A cargo quadcopter needs a 15-inch (381 mm) propeller that turns clockwise seen from above and lifts 55 N at 7,500 rpm with 1.4 N m. It sits on a grooved aluminium seat 19 mm across, on a 6 mm shaft that stands 22 mm above that seat, and is clamped by an M6 lock nut 7.2 mm high with a 13 mm flange. In a loaded hover it runs at 5,500 rpm for many minutes. It meets dust, grass and -10 to 40 °C, and crews replace it often, so it has to be cheap and alike from piece to piece. The aircraft built in a year take 2,000, and spares come on top.

Identical, cheap blades in thousands mean injection moulding. PA6-GF30 is stiff enough to hold its pitch and tough enough for grass. I choose three blades with a pitch of about 250 to 275 mm over their outer half.

The chord is widest, 33 mm, at a radius of 60 mm, and falls to 4 mm at the tip. Thickness grows from 1 mm at the tip to 3.8 mm at a radius of 42 mm and swells further into the hub, where bending is highest; I estimate 57 MPa at the root at full thrust, still to be tested. Each section's thickness is set off vertically so that both mould halves draw, and the trailing edge keeps a land of about 0.7 mm that fills.

The hub is 23 mm across and 13 mm high, which leaves the nut its full thread. Pockets 9.8 mm deep from below, and a groove under each root, keep the walls even so that the hub doesn't sink or warp. The bore is 6.03 mm. The hub's side narrows upward by 0.5° between and above the blades. Below each blade the lower mould half shapes it, and the same slope would catch there by up to 0.08 mm, so that part of the side narrows downward by 0.5° instead, to 22.5 mm across at the foot.

The model, in FreeCAD:

```python
"""Propeller CW."""

import math
import FreeCAD as App
import Part
from FreeCAD import Vector

HUB_D, HUB_H, HUB_BORE, HUB_DRAFT, BLADES = 23, 13, 6.03, 0.5, 3
HUB_FOOT_D = 22.5  # below the blades, where the hub's side narrows downward
FOOT_RELIEF = [(8.6, 9.2), (-8.2, 4), (-8.3, 0), (8.7, 0)]  # y, z of that part of the side; its upper edge is hidden in the blade's root
HUB_CORE_R, DIMPLE_D, DIMPLE_DEPTH = 7.6, 4, 1
HUB_POCKET_W, HUB_POCKET_ARC, HUB_POCKET_DEPTH = 3.6, 36, 9.8
HUB_POCKET_FILLET = 1.2
ROOT_PIN, ROOT_GROOVE, ROOT_GROOVE_L = (7, -0.8), (20.5, 2.9), 23  # cores behind and under each root keep the walls even
CAMBER, TRAILING_LAND = 0.04, 0.7
BLADE = [  # radius; leading edge y, z; trailing edge y, z; thickness
    (5, 8, 8.4, -7.8, 4.4, 8),  # the root swells into the hub
    (10, 8.2, 9.6, -7.7, 4, 7),
    (16, 8.9, 12.4, -7.9, 3, 5.7),
    (26, 10.8, 16.4, -9, 1.7, 4.4),
    (42, 13.5, 20, -11.2, 1.4, 3.8),
    (60, 15.1, 20.4, -12.6, 2.4, 3.5),
    (80, 15.6, 19.2, -12.4, 4.4, 3.2),
    (102, 15.1, 17.6, -10.8, 6.6, 2.8),
    (126, 13.6, 16.2, -8.6, 8.5, 2.4),
    (150, 11.3, 15, -6.3, 10, 2),
    (170, 8.7, 14.2, -4.5, 11, 1.6),
    (182, 6.6, 13.8, -3.4, 11.6, 1.3),
    (188, 4.6, 13.4, -2.5, 11.9, 1.1),
    (190.5, 2.4, 13, -1.4, 12.2, 1),
]
ORIGIN, UP = Vector(0, 0, 0), Vector(0, 0, 1)


def around(shape):
    """Copies of a shape, one for each blade."""
    return [shape.rotated(ORIGIN, UP, k * 360 / BLADES) for k in range(BLADES)]


def blade_rows():
    """The blade's sections, with one more on the smooth curve between each two, so that its edges run fair."""
    ends = [[2 * a - b for a, b in zip(*pair)] for pair in (BLADE[:2], BLADE[:-3:-1])]
    run, rows = [ends[0], *BLADE, ends[1]], []
    for k, row in enumerate(BLADE[:-1]):
        rows += [row, [(9 * (b + c) - a - e) / 16 for a, b, c, e in zip(*run[k:k + 4])]]
    return [*rows, BLADE[-1]]


def mean_line(row, u, hand):
    """The point of a blade's camber line at u, from 0 at the leading edge to 1 at the trailing edge."""
    radius, lead_y, lead_z, trail_y, trail_z, _ = row
    chord = math.hypot(lead_y - trail_y, lead_z - trail_z)
    return Vector(radius, hand * (lead_y + (trail_y - lead_y) * u), lead_z + (trail_z - lead_z) * u + 4 * CAMBER * chord * u * (1 - u))


def aerofoil(row, hand):
    """A NACA four-digit section, its thickness set off upright so that both mould halves draw, with a land at the trailing edge."""
    _, lead_y, lead_z, trail_y, trail_z, thickness = row
    upright = math.hypot(1, (lead_z - trail_z) / (lead_y - trail_y))
    points = []
    for k in range(-12, 13):
        u = (k / 12) ** 2
        naca = 5 * (0.2969 * math.sqrt(u) - 0.126 * u - 0.3516 * u**2 + 0.2843 * u**3 - 0.1036 * u**4)
        half = (thickness - TRAILING_LAND * 0.55) * naca + TRAILING_LAND / 2 * math.sqrt(u)
        points.append(mean_line(row, u, hand) + Vector(0, 0, math.copysign(half * upright, k)))
    curve = Part.BSplineCurve()
    curve.interpolate(Points=points, Parameters=[float(k) for k in range(25)])
    return Part.Wire([curve.toShape(), Part.LineSegment(points[-1], points[0]).toShape()])


def propeller_body(hand):
    """Hub and blades, before the hub is cored."""
    blade = Part.makeLoft([aerofoil(row, hand) for row in blade_rows()], True, False, False, 8)
    slope = HUB_H * math.tan(math.radians(HUB_DRAFT))
    outline = [Vector(0, hand * y, z) for y, z in FOOT_RELIEF]
    relief = Part.Face(Part.makePolygon([*outline, outline[0]])).extrude(Vector(HUB_D, 0, 0))
    hub = Part.makeCone(HUB_D / 2, HUB_D / 2 - slope, HUB_H).rotated(ORIGIN, UP, 180 / BLADES)
    foot = Part.makeCone(HUB_FOOT_D / 2, HUB_FOOT_D / 2 + slope, HUB_H).rotated(ORIGIN, UP, 180 / BLADES)
    # the lower mould half shapes the side below each blade
    hub = hub.cut(around(relief)).fuse(foot).removeSplitter()
    return hub.fuse(around(blade)).removeSplitter()


def hub_dimples():
    """One at each blade's root, in the hub's upper face."""
    top_r = DIMPLE_D / 2 + DIMPLE_DEPTH * math.tan(math.radians(2 * HUB_DRAFT))
    return around(Part.makeCone(DIMPLE_D / 2, top_r, DIMPLE_DEPTH, Vector(HUB_CORE_R, 0, HUB_H - DIMPLE_DEPTH)))


def hub_pockets(hand):
    """Cored from below: pockets between the blades, a hole behind each root, and a groove that runs out under the blade."""
    # half of the cores' common section, with its draft and its rounded upper edge
    draft, r = math.radians(2 * HUB_DRAFT), HUB_POCKET_FILLET
    centre_z = HUB_POCKET_DEPTH - r
    centre = Vector(HUB_POCKET_W / 2 - centre_z * math.tan(draft) - r / math.cos(draft), 0, centre_z)
    low, middle, high = [centre + Vector(r * math.cos(a), 0, r * math.sin(a)) for a in (draft, (draft + math.pi / 2) / 2, math.pi / 2)]
    foot, top = Vector(HUB_POCKET_W / 2, 0, 0), Vector(0, 0, HUB_POCKET_DEPTH)
    half = Part.Face(Part.Wire([
        Part.LineSegment(ORIGIN, foot).toShape(),
        Part.LineSegment(foot, low).toShape(),
        Part.Arc(low, middle, high).toShape(),
        Part.LineSegment(high, top).toShape(),
        Part.LineSegment(top, ORIGIN).toShape(),
    ]))
    halves = [half, half.rotated(ORIGIN, UP, 180)]

    # rounded ends, towards +y and -y
    end = half.revolve(ORIGIN, UP, 180)
    start = end.rotated(ORIGIN, UP, 180)

    at = Vector(HUB_CORE_R, 0, 0)
    pocket = start.translated(at).fuse([
        *[h.translated(at).revolve(ORIGIN, UP, HUB_POCKET_ARC) for h in halves],
        end.translated(at).rotated(ORIGIN, UP, HUB_POCKET_ARC),
    ]).removeSplitter()
    pocket = pocket.rotated(ORIGIN, UP, 180 / BLADES - HUB_POCKET_ARC / 2)

    pin = half.revolve(ORIGIN, UP, 360).translated(Vector(ROOT_PIN[0], hand * ROOT_PIN[1], 0))

    run = Vector(0, ROOT_GROOVE_L - HUB_POCKET_W, 0)
    groove = start.fuse([*[h.extrude(run) for h in halves], end.translated(run)]).removeSplitter()
    groove = groove.rotated(ORIGIN, UP, -90)
    groove = groove.translated(Vector(ROOT_GROOVE[0] - run.y / 2, hand * ROOT_GROOVE[1], 0))

    return around(pocket) + around(pin) + around(groove)


hand = -1

body, dimples, pockets = propeller_body(hand), hub_dimples(), hub_pockets(hand)
bore = Part.makeCylinder(HUB_BORE / 2, HUB_H)

result = body.cut([bore, *dimples, *pockets]).removeSplitter()
Part.show(result)
```
